A fan module is held in its bay by one of these at each side, and released by squeezing. Take x from the module's middle, z from mid-height, and y into the bay from the fans' outlet faces.

Requirements:
- Bay wall at x = 41.8, with a slot 18.6 mm high, centred, front edge at y = -24.2. The part must snap in as the module slides along +y.
- The module's side is at x = 40.5. Behind y = -8 it backs the part; ahead of that is an opening 19 mm high.
- Fixing: 2.2 mm screws along y into bosses at x = 37.5, z = ±6, faces at y = -3.2.
- A grip with two 2.2 mm studs at y = -30.2, z = ±3.6 mounts on the outer face.
- Thumb force at y = -50 must free the latch at 5 to 15 N. A stop ends the swing at 10.8°.
- Pull on the latched module: 50 N a side.
- Same part left and right; 100,000 a year.

Only 1.3 mm lies between the module's side and the bay wall, so the latch has to be thin and still spring back. I use 420 stainless strip, 0.5 mm thick and 18 mm high, stamped soft in a progressive die and then hardened.

The catches are fins folded outward from the strip's upper and lower edges, which leaves the middle whole. They reach x = 43.2, so 1.4 mm engages. Their sloped backs ride over the bay's edge; their square fronts take 25 N each. On 0.5 x 1.4 mm that is 36 MPa.

At the stop I estimate 11 N on the grip. With a 42 mm lever to the root at y = -8, the stress is 11 × 42 / 0.75 = 616 MPa, which calls for hardened steel. The catches' roots see more and need testing.

Two lugs fold inward behind the bosses, so a pull loads the screws along their axes. The part is symmetrical about mid-height and fits either side.

The model, in OpenSCAD:

```openscad
// Latch spring.

$fn = 96;
eps = 0.01;

FAN_X = 21;
HOLE_Z = 16;
OUTER_X = FAN_X + HOLE_Z;
BEZEL_W = 81;
FRONT_Y = -27;
LUG_Y = -3.2;
LUG_BOSS = 4.8;
SPRING_T = 0.5;
SPRING_H = 18;
SPRING_R = 1.5 * SPRING_T;
LUG = 6;
LUG_R = 2.3;
LUG_X = 37.5;
LUG_Z = 6;
LUG_HOLE = 2.4;
SPRING_X = BEZEL_W / 2 + SPRING_T;
LUG_TIP = LUG_X - LUG_BOSS / 2;
CATCH_Y = -24;
CATCH_L = 8;
CATCH_H = 2.2;
CREST = 0.8;
CATCH_Z = SPRING_H / 2 - SPRING_T - SPRING_R;
TONGUE_H = 14;
TONGUE_Y = -33.2;
STUD_Y = -30.2;
STUD_Z = 3.6;
STUD_HOLE = 2.4;

bend_y = LUG_Y - SPRING_R;
inside = SPRING_X - SPRING_T;
end = CATCH_Y + CATCH_L;

// points of an arc about c, from angle a to angle b
function arc(c, r, a, b) =
    let (n = max(2, ceil(abs(b - a) * $fn / 360)))
    [for (i = [0 : n]) let (t = a + (b - a) * i / n) c + r * [cos(t), sin(t)]];

function unit(v) = v / norm(v);

// fillet of radius r at corner p, between its neighbours a and b
function corner(a, p, b, r) =
    let (
        u = unit(a - p),
        v = unit(b - p),
        half = acos(u * v) / 2,
        c = p + unit(u + v) * r / sin(half),
        s = p + u * r / tan(half) - c,
        start = atan2(s[1], s[0]),
        turn = sign(u[1] * v[0] - u[0] * v[1]) * (180 - 2 * half)
    )
    arc(c, r, start, start + turn);

// outline through [x, y, fillet radius] points
function rounded(pts) =
    let (n = len(pts), xy = [for (p = pts) [p[0], p[1]]])
    [for (i = [0 : n - 1])
        each (pts[i][2] == 0
            ? [xy[i]]
            : corner(xy[(i + n - 1) % n], xy[i], xy[(i + 1) % n], pts[i][2]))];

// the wedge catches are fins folded out of the spring's edges
module wedge() {
    linear_extrude(SPRING_H)
        polygon([
            [OUTER_X, CATCH_Y],
            [SPRING_X + CATCH_H, CATCH_Y],
            [SPRING_X + CATCH_H, CATCH_Y + CREST],
            [inside, end],
        ]);
}

module catch() {
    fold = [SPRING_X + SPRING_R, CATCH_Z];
    intersection() {
        translate([0, end + eps, 0])
            rotate([90, 0, 0])
                linear_extrude(CATCH_L + 2 * eps)
                    polygon(concat(
                        [[SPRING_X, CATCH_Z - SPRING_T / 2]],
                        arc(fold, SPRING_R, 180, 90),
                        [
                            [SPRING_X + CATCH_H + eps, SPRING_H / 2 - SPRING_T],
                            [SPRING_X + CATCH_H + eps, SPRING_H / 2],
                        ],
                        arc(fold, SPRING_R + SPRING_T, 90, 180),
                        [[inside, CATCH_Z - SPRING_T / 2]]
                    ));
        wedge();
    }
}

// upper half of the spring's side view (y, z, fillet), from the tongue past the catch to the root
spring_half = [
    [TONGUE_Y, TONGUE_H / 2, 1],
    [FRONT_Y + 0.8, TONGUE_H / 2, 0.5],
    [CATCH_Y - 0.8, CATCH_Z, 0.5],
    [end + 1, CATCH_Z, 4],
    [end + 5, SPRING_H / 2, 4],
    [bend_y, SPRING_H / 2, 0],
];

module studs() {
    for (z = [-STUD_Z, STUD_Z])
        translate([STUD_Y, z])
            circle(d = STUD_HOLE);
}

module spring() {
    lower_half = [
        for (i = [len(spring_half) - 1 : -1 : 0])
            let (p = spring_half[i]) [p[0], -p[1], p[2]]
    ];
    translate([inside, 0, 0])
        rotate([90, 0, 90])
            linear_extrude(SPRING_T)
                difference() {
                    polygon(rounded(concat(spring_half, lower_half)));
                    studs();
                }
}

// lugs
module lug() {
    bend = [inside - SPRING_R, bend_y];
    intersection() {
        // strip bent inwards from the root
        translate([0, 0, LUG_Z - LUG / 2 - eps])
            linear_extrude(LUG + 2 * eps)
                polygon(concat(
                    [[SPRING_X, bend_y - 1]],
                    arc(bend, SPRING_R + SPRING_T, 0, 90),
                    [
                        [LUG_TIP, LUG_Y + SPRING_T],
                        [LUG_TIP, LUG_Y],
                    ],
                    arc(bend, SPRING_R, 90, 0),
                    [[inside, bend_y - 1]]
                ));
        // front view, with the rounded tip and the screw hole
        translate([0, LUG_Y + SPRING_T + eps, 0])
            rotate([90, 0, 0])
                linear_extrude(SPRING_T + SPRING_R + 1 + 2 * eps)
                    difference() {
                        polygon(rounded([
                            [LUG_TIP, LUG_Z - LUG / 2, LUG_R],
                            [SPRING_X + eps, LUG_Z - LUG / 2, 0],
                            [SPRING_X + eps, LUG_Z + LUG / 2, 0],
                            [LUG_TIP, LUG_Z + LUG / 2, LUG_R],
                        ]));
                        translate([LUG_X, LUG_Z])
                            circle(d = LUG_HOLE);
                    }
    }
}

union() {
    spring();
    for (side = [0, 1])
        mirror([0, 0, side]) {
            lug();
            catch();
        }
}
```
